A mist box under slight suction has a service port, 220 × 110 with 10 mm corners, in a moulded wall that is not perfectly flat. A steel cover, 264 × 172 with 12 mm corners and only 2 thick, closes it. The cover is held by four M6 hand knobs at ±80 across and ±72 up from the port's centre. It comes off every week so that filter pads can be washed. Design the seal between cover and wall, for damp air and some running water; 200 a year.

Hand knobs and a thin cover give little pressure, and the wall is uneven, so the seal has to be soft. I use closed-cell sponge, 3 mm thick, meant to be tightened to about 2. That third of its height takes up the wall's waviness and the bowing of the cover between the knobs, and closed cells don't soak up water.

It is one frame cut from sheet, with the cover's outline and the port's opening. That leaves a band 22 wide at the sides and 31 above and below, where the knobs pass. A strip laid round the port would be cheaper in material but would have a joint to leak and could peel at the corners.

Four 6.6 holes let the knobs through, with sponge on all sides of each, so water that creeps along a thread can't spread between cover and wall. The frame is glued to the cover and comes away with it.

CAD program (FreeCAD, mm):

```python
"""Hatch gasket."""

import FreeCAD as App
import Part
from FreeCAD import Vector

TAPE_T = 3
PAD_PORT = (220, 110, 10)
PAD_HATCH = (264, 172, 12)
PAD_HATCH_SCREWS = (160, 144)
CLEAR = {4: 4.5, 5: 5.5, 6: 6.6, 8: 9, 10: 11}


def grid(across, along):
    """Four holes on a rectangle."""
    return [(x * across / 2, y * along / 2) for x in (-1, 1) for y in (-1, 1)]


def rounded_plate(width, height, radius):
    """A centred plate, TAPE_T thick, with rounded corners."""
    plate = Part.makeBox(width, height, TAPE_T, Vector(-width / 2, -height / 2, 0))
    corners = [e for e in plate.Edges if e.BoundBox.ZLength > TAPE_T / 2]
    return plate.makeFillet(radius, corners)


gasket = rounded_plate(*PAD_HATCH).cut(rounded_plate(*PAD_PORT))
for x, y in grid(*PAD_HATCH_SCREWS):
    gasket = gasket.cut(Part.makeCylinder(CLEAR[6] / 2, TAPE_T, Vector(x, y, 0)))

result = gasket
Part.show(result)
```
